- Holds a vernier plate level with a turning degree scale.
- Datum: the scale's axis, x pointing to the vernier, heights from the platform's lower face.
- The plate is 1.9 thick and 50 wide, and reaches from radius 104 to 133. Its underside must lie at 57.1.
- Four M2 x 6 sunk screws hold the plate, at x 127 and y ±16 and ±21.5.
- Behind the block is a round guard of radius 108.5, from 17 to 56 high, with 3.4 holes at y ±12, height 23.
- The block's screws pass through these into M3 threads in a body of radius 95, 8 deep.
- It carries no load but a careless hand, and must not shift, since the scale is read to 0.1 degree.
- 40 a year; room air, and bakes at 150 °C with the block in place.

Reading to a tenth of a degree needs a support that cannot lean. A bent sheet would be lighter, but could be pushed out of place by hand. This is a solid block, milled from 6061, which keeps about three quarters of its strength at the bake's 150 °C.

Its back is an arc of 108.5 that beds on the guard, and its front an arc of 133 that follows the plate. It is 50 wide and stands from 17 to 57.1, so its faced top sets the plate's height directly.

Two M3 x 30 screws go through block and guard into the body, so the guard needs no threads for them. Their heads bear at x 118.5, deep in 6 mm counterbores, which leaves about 5.7 of thread in the body. Four M2 threads in the top take the plate.

CAD program (OpenSCAD, mm):

```openscad
// Vernier block. Origin on the guard's outside, 108.5 from the scale's axis, and at the block's foot, 17 above the platform's lower face.

$fn = 96;

// M2 threads
THREAD_D = 2;
PITCH = 0.4;
TAP_DRILL = 1.6;
TAP_DEPTH = 5;
// M3 screws
CLEAR = 3.4;
COUNTERBORE = 6;

DRILL_POINT = 118;
SHEET_T = 1.9;
SCALE_TOP_Z = 59;
SCALE_Z = SCALE_TOP_Z - SHEET_T;
VERNIER_R = 133;
VERNIER_W = 50;
VERNIER_PLATE_SCREWS = [for (side = [-1, 1], y = [16, 21.5]) [127, side * y]];
VERNIER_SCREW_Y = [-12, 12];
VERNIER_SCREW_X = 118.5;
GUARD_D = 217;
GUARD_Z = 17;
GUARD_SCREW_Z = 23;

r = GUARD_D / 2;

function point_depth(d) = d / 2 / tan(DRILL_POINT / 2);

// A blind thread is drilled three pitches deeper than it is tapped.
drill_depth = TAP_DEPTH + 3 * PITCH;

// A hole of [diameter, depth] steps, sunk along -z.
module stepped_hole(steps) {
    last = steps[len(steps) - 1];
    outline = concat(
        [[0, steps[0][1]]],
        steps,
        last[0] > 0 ? [[0, last[1]]] : []
    );
    rotate_extrude()
        polygon([for (p = outline) [p[0] / 2, -p[1]]]);
}

module tapped_hole() {
    stepped_hole([
        [THREAD_D, -1],
        [THREAD_D, TAP_DEPTH],
        [TAP_DRILL, TAP_DEPTH],
        [TAP_DRILL, drill_depth],
        [0, drill_depth + point_depth(TAP_DRILL)]
    ]);
}

// Placed at the face that the screw's head bears on.
module counterbored_hole(above, depth) {
    stepped_hole([
        [COUNTERBORE, -above],
        [COUNTERBORE, 0],
        [CLEAR, 0],
        [CLEAR, depth]
    ]);
}

// Plan of the vernier, whose origin lies on the guard's outside.
module vernier_outline(inner_r) {
    difference() {
        intersection() {
            square([VERNIER_R, VERNIER_W], center = true);
            translate([-r, 0]) circle(VERNIER_R, $fn = 720);
        }
        translate([-r, 0]) circle(inner_r, $fn = 720);
    }
}

difference() {
    linear_extrude(SCALE_Z - GUARD_Z) vernier_outline(r);

    for (y = VERNIER_SCREW_Y)
        translate([VERNIER_SCREW_X - r, y, GUARD_SCREW_Z - GUARD_Z])
            rotate([0, 90, 0])
                counterbored_hole(VERNIER_R - r, VERNIER_R - r);

    for (p = VERNIER_PLATE_SCREWS)
        translate([p[0] - r, p[1], SCALE_Z - GUARD_Z])
            tapped_hole();
}
```
